Design the saw spindle of a pipe cutter's gearbox, 200 a year. Positions are along its axis from the machine's middle, blade side negative.
- Blade on a 27 mm bore, inner face at -173.5; clamping pieces reach out to -199, then an M20 nut, tightened to 150 N m, whose spigot reaches 5 mm back into them.
- Driving collar, -173.5 to -145.5, six splines 28 × 32 × 7.
- Bearing 32007, bore 35, from -90 to -72; 35 mm seal at -94 to -101.
- Gear hub, -72 to -38, six splines 37 × 42 × 10, both centring on the minor diameter.
- A 20-tooth wheel of module 2.5, its axis crossing 50 mm above at +50, moves one tooth a turn, right-handed.
- Bearing 30205, bore 25, its inner end at 71.75.

The spindle goes in blade end first through a 52 mm bore on the far side. Torque is 216 N m, and 433 at a stall, with 5.4 kN at the blade. Gears run in oil.

Everything slides on from the blade end or follows through the 52 mm bore, so the seats grow in diameter from the M20 thread to the worm. The worm is 51 mm over its tips and just passes the bore.

It is cut on the spindle itself, 36 mm long, single-start and right-handed. Its thread is induction-hardened and polished, because it slides on its wheel all the time.

A 47 mm collar stops the gear hub at -38. The spline grooves keep round lands, on which the hubs' bores centre. The 35 mm ground seat runs on under the seal.

The weakest place is the 26.6 mm neck behind the driving collar's splines. At a stall it carries 117 MPa in torsion, about 80 MPa in bending (5.4 kN × 28 mm) and 67 MPa in tension from the nut's pull (150 N m / (0.2 × 20 mm) = 37.5 kN), or 250 MPa combined. Quenched and tempered 42CrMo4 bears that easily.

The 302 mm length is turned between centres, and the seats are ground.

The part in build123d (millimetres):

```python
"""Spindle."""

from dataclasses import dataclass
from math import asin, cos, degrees, hypot, pi, radians, sin, tan
from build123d import *

@dataclass
class Turned:
    """The sizes of a round piece about Z."""
    outside: list
    inside: list = None
    taps: tuple = ()  # in the ends: thread, z of the end, z where the thread ends
    threads: tuple = ()  # outside: thread, z of the end, z where the thread ends
    centres: tuple = ()  # the ends that have a centre hole
    keyseats: tuple = ()  # shaft diameter, middle, length, angle from +X
    splines: tuple = ()  # on a shaft: Splines, start, end


@dataclass
class Splines:
    """Six straight-sided splines. The major diameter is clear; a hub that must run true centres on the minor one, as in ISO 14."""
    minor: float
    major: float
    width: float
    centring: bool = True

    @property
    def tip_d(self):
        return self.major - SPLINE_TIP


@dataclass
class WormPair:
    """A single-start worm and its throated wheel. hand is -1 for a left-hand worm."""
    worm_d: float
    worm_l: float
    hand: int
    teeth: int
    face: float
    throat_r: float

    @property
    def tip_d(self):
        return self.worm_d + 2 * MODULE

    @property
    def necks(self):
        return (self.tip_d - 2 * WORM_CHAMFER,) * 2


def steps(z, *rows, edge=0.5, bore=False):
    """A profile of (radius, z, arc radius) from z on. Rows: (diameter, end) or (first diameter, last diameter, end[, arc radius]). Square edges are chamfered."""
    rows = [(r[0], r[0], r[1], 0) if len(r) == 2 else (*r, 0)[:4] for r in rows]
    way, points = -1 if bore else 1, []
    for k, (first, last, end, arc) in enumerate(rows):
        rise = way * (first - rows[k - 1][1]) / 2 if k else 9
        fall = way * (last - rows[k + 1][0]) / 2 if k + 1 < len(rows) else 9
        a, b = (edge if first == last and arc == 0 and step >= 2 * edge else 0 for step in (rise, fall))
        for p in ((first / 2 - way * a, z, 0), (first / 2, z + a, 0), (last / 2, end - b, arc or 0), (last / 2 - way * b, end, 0)):
            if not points or hypot(p[0] - points[-1][0], p[1] - points[-1][1]) > 1e-6:
                points.append(p)
        z = end
    return points


def thread_rows(d, start, end, first, last):
    """The rows of a coarse thread. Its ends run at 45 degrees to the diameters first and last, past its root, so that no feather edge is left."""
    return [(first, d, start + abs(d - first) / 2), (d, end - abs(d - last) / 2), (d, last, end)]


def polar(radius, angle, about=(0, 0)):
    return about[0] + radius * cos(radians(angle)), about[1] + radius * sin(radians(angle))


SLIP = -0.03
SEAT = 0.02
PITCH = {3: 0.5, 4: 0.7, 5: 0.8, 6: 1, 8: 1.25, 10: 1.5, 12: 1.75, 16: 1.5, 20: 2.5, 22: 1}
KEYS = {20: (6, 6, 3.5), 25: (8, 7, 4), 28: (8, 7, 4)}  # DIN 6885: width, height, depth in the shaft
SPLINE_TEETH, SPLINE_PLAY, SPLINE_TIP = 6, 0.1, 0.3  # play across a tooth, and on the major diameter
SPLINE_RELIEF, SPLINE_GAP = 1.5, 0.08  # a groove on each side of a centring land: its width, and its least depth under the hub's bore
CENTRE_D = 4  # 60 degree centre holes
FEED_Y = 50
BEARINGS = {"30205": (25, 52, 16.25, 15, 13), "32007": (35, 62, 18, 18, 14), "30203": (17, 40, 13.25, 12, 11)}  # ISO 355: bore, outside, width, cone, cup
SIDE_CUP_Y = 88
SPINDLE_CUP_Y = -90
SIDE_CONE_Y, SPINDLE_CONE_Y = SIDE_CUP_Y - BEARINGS["30205"][2], SPINDLE_CUP_Y + BEARINGS["32007"][2]
PRESSURE = 20
MODULE = 2.5
WORM_LEAD, WORM_DEPTH, WORM_ROOT_W, WORM_CHAMFER = pi * MODULE, 2.25 * MODULE, 1.8, 6
FEED_PAIR = WormPair(worm_d=46, worm_l=36, hand=1, teeth=20, face=18, throat_r=21.2)
SPUR_Y = -71
SPUR_HUB = 33
COLLAR_SPLINE = Splines(28, 32, 7)
SPINDLE_SPLINE = Splines(37, 42, 10)


def worm_rows(pair, middle):
    """A worm's blank, chamfered past the thread's root at both ends."""
    return thread_rows(pair.tip_d, middle - pair.worm_l / 2, middle + pair.worm_l / 2, *pair.necks)


BLADE_T = 3.5
BLADE_Y = -173.5
ARBOR_D = 27
INNER_COLLAR_L, RING_L, OUTER_COLLAR_L, ARBOR_END = 28, 8, 14, -215
ARBOR_SPIGOT = 5  # the nut's spigot reaches into the outermost clamping piece, for a thread one diameter long
ARBOR_NUT_Y = BLADE_Y - BLADE_T - RING_L - OUTER_COLLAR_L
COLLAR_SPLINE_Y, SPINDLE_SPLINE_Y = (BLADE_Y + 1, BLADE_Y + INNER_COLLAR_L - 4), (SPINDLE_CONE_Y + 0.5, SPUR_Y + SPUR_HUB - 5)
SPINDLE = Turned(
    steps(ARBOR_END, (17, 20, ARBOR_END + 1.5), (20, ARBOR_NUT_Y + ARBOR_SPIGOT + 6), (ARBOR_D + SLIP, COLLAR_SPLINE_Y[0]),
          (COLLAR_SPLINE.tip_d, COLLAR_SPLINE_Y[1]), (26.6, BLADE_Y + INNER_COLLAR_L),
          (34.5, -104), (34.5, 35 + SEAT, -102), (35 + SEAT, SPINDLE_SPLINE_Y[0]), (SPINDLE_SPLINE.tip_d, SPINDLE_SPLINE_Y[1]), (35, SPUR_Y + SPUR_HUB),
          (47, SPUR_Y + SPUR_HUB + 4), (32, FEED_Y - FEED_PAIR.worm_l / 2), *worm_rows(FEED_PAIR, FEED_Y),
          (32, SIDE_CONE_Y), (25 + SEAT, SIDE_CUP_Y - 1)),
    threads=[(20, ARBOR_END, ARBOR_NUT_Y + ARBOR_SPIGOT + 2)], centres=(ARBOR_END, SIDE_CUP_Y - 1),
    splines=[(COLLAR_SPLINE, *COLLAR_SPLINE_Y), (SPINDLE_SPLINE, *SPINDLE_SPLINE_Y)])


def half_section(piece):
    """The half section of a turned piece, in the XZ plane."""
    def face(points):
        with BuildLine(Plane.XZ) as line:
            for (r0, z0, _), (r1, z1, arc) in zip(points, points[1:]):
                RadiusArc((r0, z0), (r1, z1), -arc) if arc else Line((r0, z0), (r1, z1))
            Polyline(points[-1][:2], (0, points[-1][1]), (0, points[0][1]), points[0][:2])
        return Face(line.wire())

    section, middle = face(piece.outside), (piece.outside[0][1] + piece.outside[-1][1]) / 2
    if piece.inside:
        section -= face(piece.inside)
    for d, start, end in piece.taps:
        core, past = (d - PITCH[d]) / 2, 2 * PITCH[d] * (1 if end > start else -1)
        section -= face([(d / 2, start, 0), (d / 2, end, 0), (core, end, 0), (core, end + past, 0)])
    for z in piece.centres:
        tip = z + CENTRE_D / 2 / tan(radians(30)) * (1 if z < middle else -1)
        section -= Face(Wire.make_polygon([(0, 0, z), (CENTRE_D / 2, 0, z), (0, 0, tip)]))
    return section


def along(x, at, way=1, turn=0):
    """A place at x and (y, z), with its Z along way * X."""
    return Pos(x, *at) * Rot(0, 90 * way, 0) * Rot(0, 0, turn)


def rod(place, d, length):
    return place * Solid.make_cylinder(d / 2, length)


def key_place(seat):
    d, middle, _, turn = seat
    return Rot(0, 0, turn) * along(d / 2 - KEYS[d][2], (0, middle))


def keyseats(piece):
    return [key_place(seat) * make_key(seat[0], seat[2]) for seat in piece.keyseats]


def spline_floor(spline):
    """A corner of the flat floor of a shaft's groove at +X."""
    radius = spline.minor / 2 - SPLINE_GAP
    return polar(radius, 180 / SPLINE_TEETH - degrees(asin((spline.width - SPLINE_PLAY) / 2 / radius)))


def spline_grooves(spline, start, end):
    """What is milled out of a shaft. A round land stays in each groove for the hub's bore to centre on."""
    floor = spline_floor(spline)
    top = polar(5, 180 / SPLINE_TEETH, floor)
    with BuildSketch() as groove:
        Polygon((floor[0], -floor[1]), (top[0], -top[1]), top, floor, align=None)
        if spline.centring:
            add(disc(spline.minor + SLIP) & Face.make_rect(spline.major, 2 * (floor[1] - SPLINE_RELIEF)), mode=Mode.SUBTRACT)
    with BuildPart() as part:
        with BuildSketch(Plane.XY.offset(start)), PolarLocations(0, SPLINE_TEETH):
            add(groove.sketch)
        extrude(amount=end - start)
    return part.part


def threaded(blank, d, lead, form, start, end, left=False, necks=None):
    """The blank with a coarse thread from start to end, chamfered there to the necks' diameters. The middle of its groove passes +X at z = 0."""
    depth, root, angle = form
    top = root / 2 + (depth + 0.2) * tan(radians(angle / 2))
    section = Face(Wire.make_polygon([(d / 2 - depth, 0, -root / 2), (d / 2 + 0.2, 0, -top), (d / 2 + 0.2, 0, top), (d / 2 - depth, 0, root / 2)]))
    groove = Solid.sweep(section, Edge.make_helix(lead, lead, d / 2, lefthand=left), is_frenet=True)

    def stretch(length, rim=None):
        piece = rod(Pos(0, 0, start) * Rot(0, 0, 45), d, length)
        if necks and rim is not None:
            piece = piece.chamfer((d - necks[rim]) / 2, None, piece.edges().group_by(Axis.Z)[rim])
        for k in range(int((start - top) // lead), int((start + length + top) // lead) + 1):
            piece -= Pos(0, 0, k * lead) * groove
        return piece

    count = int((end - start) // lead) - 1
    first, turn, last = stretch(lead, 0), stretch(lead), stretch(end - start - count * lead, -1)
    ends = (blank - rod(Pos(0, 0, start), 2 * d, end - start)).solids()
    return first.fuse(*(Pos(0, 0, k * lead) * turn for k in range(1, count)), Pos(0, 0, count * lead) * last, *ends, glue=True)


def turned(piece, *cuts):
    """A turned piece, less its keyseats and splines and the holes, flats or teeth that are given."""
    with BuildPart() as part:
        revolve(half_section(piece), Axis.Z)
        for cut in (*keyseats(piece), *(spline_grooves(*spline) for spline in piece.splines), *cuts):
            add(cut, mode=Mode.SUBTRACT)
    return part.part


def disc(d, at=(0, 0)):
    return Pos(*at) * Face(Wire.make_circle(d / 2))


WORM_FORM = (WORM_DEPTH, WORM_ROOT_W, 2 * PRESSURE)


def make_key(shaft, length):
    with BuildPart() as part:
        with BuildSketch():
            SlotOverall(length, KEYS[shaft][0])
        extrude(amount=KEYS[shaft][1])
    return part.part


blank = turned(SPINDLE)
pair = FEED_PAIR
middle = FEED_Y

with BuildPart() as part:
    add(Pos(0, 0, middle) * threaded(Pos(0, 0, -middle) * blank, pair.tip_d, WORM_LEAD, WORM_FORM, -pair.worm_l / 2, pair.worm_l / 2, pair.hand < 0, pair.necks))

result = part.part
```
